- Clamps a ring gear, a spacer and two bearing inner rings in one stack on a 25 mm shaft, in a robot's wrist.
- Datum: the outer end of the gear's hub, on the shaft's axis.
- The hub is 40 mm across with a 25 mm bore; its keyway reaches 16 mm from the axis. The shaft ends 0.5 mm below the hub's end and has an M8 thread.
- One M8 cap screw, with a head 13 mm across and 8 mm high, pulls with about 12 kN.
- A fixed cover lies 16 mm beyond the datum, and the screw's head must not touch it.
- Turns with the shaft in gear oil; 1,500 a year.

The screw pulls in the middle while the hub pushes back near the rim, so the plate works in bending, and that sets its thickness. Between a mean support radius of 15.2 mm and the head's 5.5 mm, 12 kN bends a cut across the middle with 12,000 x 9.7 / π = 37,000 N mm. At 6 mm thick that gives about 230 MPa, below the 355 MPa of S355. At 3 mm it would be four times as much, and the plate would yield.

With the 8 mm head, 6 mm also leaves 2 mm to the cover.

The diameter is 36 mm: beyond the keyway's 16 mm radius, so that it covers the keyway's end, and within the 40 mm hub. The hole is 9 mm.

A flat disc needs only a laser cut, and zinc plating protects it in store.

The part in CadQuery (millimetres):

```python
"""Hub end plate."""

import cadquery as cq

CLEAR = {3: 3.4, 4: 4.5, 5: 5.5, 6: 6.6, 8: 9, 10: 11, 12: 13.5, 16: 18}
HUB_PLATE_D = 36
HUB_PLATE_THICK = 6

result = (
    cq.Workplane("XY")
    .circle(HUB_PLATE_D / 2)
    .circle(CLEAR[8] / 2)
    .extrude(HUB_PLATE_THICK)
)
```
